A performer of 100 kg stands on a deck in a parade lion's back, and fitters lift the same deck out to reach the machinery below. The opening is 720 mm long and 480 mm wide; from its front edge and centre line, ledges support the deck from 155 mm outward on both sides, with M6 threads 175 mm out at 50, 440 and 620 mm. A 50 mm square restraint pole with a 42 mm bore and a cable inside stands on the deck at 330 mm, clamped through it to a seat below by four M10 screws 86 mm apart in a square. The proof load is 2 kN under two feet, and the lion works indoors. Make 12 a year.

The deck has to be stiff enough to stand on and light enough to lift out. A 5 mm plate of aluminium 5052-H32 weighs about 4.3 kg; steel of that thickness would weigh three times as much.

The free span between the ledges is 310 mm. With 2 kN at mid-span, spread by two feet over 300 mm of length, the moment is 155 N m and the stress 124 MPa, just under the alloy's lowest yield of 130. That is enough for a proof load of twice the rider.

It is laser-cut to 700 × 460 mm, which leaves 10 mm all round to the opening. Six 8 mm holes take the M6 screws with some play, and four 12 mm holes the pole's M10.

The square hole under the pole is 46 mm, wider than the bore, so no edge rubs the cable. It is narrower than the pole's foot, which therefore clamps on solid plate.

CAD program (CadQuery, mm):

```python
"""Deck. Aluminium plate for the performer; it lifts off as the service hatch.

DECK_FROM, DECK_TO, DECK_SCREW_YS and POLE_Y count rearward from the lion's drive axle, 120 mm ahead of the opening's front edge.
The plate is drawn about its own middle, with its front toward -y and its underside on z = 0.
"""

import cadquery as cq

LOW = 50
RAIL_X = 175
DECK_W = 460
DECK_FROM = 130
DECK_TO = 830
DECK_T = 5
DECK_SCREW_YS = (170, 560, 740)
POLE_Y = 450
POLE_WALL = 4
POLE_BOLT_PITCH = 86

middle = (DECK_FROM + DECK_TO) / 2
deck = (
    cq.Workplane("XY")
    .rect(DECK_W, DECK_TO - DECK_FROM)
    .extrude(DECK_T)
    .edges("|Z")
    .fillet(15)
)
screws = (
    cq.Workplane("XY")
    .pushPoints([(side * RAIL_X, y - middle) for side in (-1, 1) for y in DECK_SCREW_YS])
    .circle(4)
    .extrude(DECK_T)
)
pole_opening = (
    cq.Workplane("XY", origin=(0, POLE_Y - middle, 0))
    .rect(LOW - POLE_WALL, LOW - POLE_WALL)  # wider than the pole's bore, clear of its cable
    .extrude(DECK_T)
    .edges("|Z")
    .fillet(POLE_WALL)
)
pole_bolts = (
    cq.Workplane("XY", origin=(0, POLE_Y - middle, 0))
    .rarray(POLE_BOLT_PITCH, POLE_BOLT_PITCH, 2, 2)
    .circle(6)
    .extrude(DECK_T)
)

result = deck.cut(screws).cut(pole_opening).cut(pole_bolts)
```
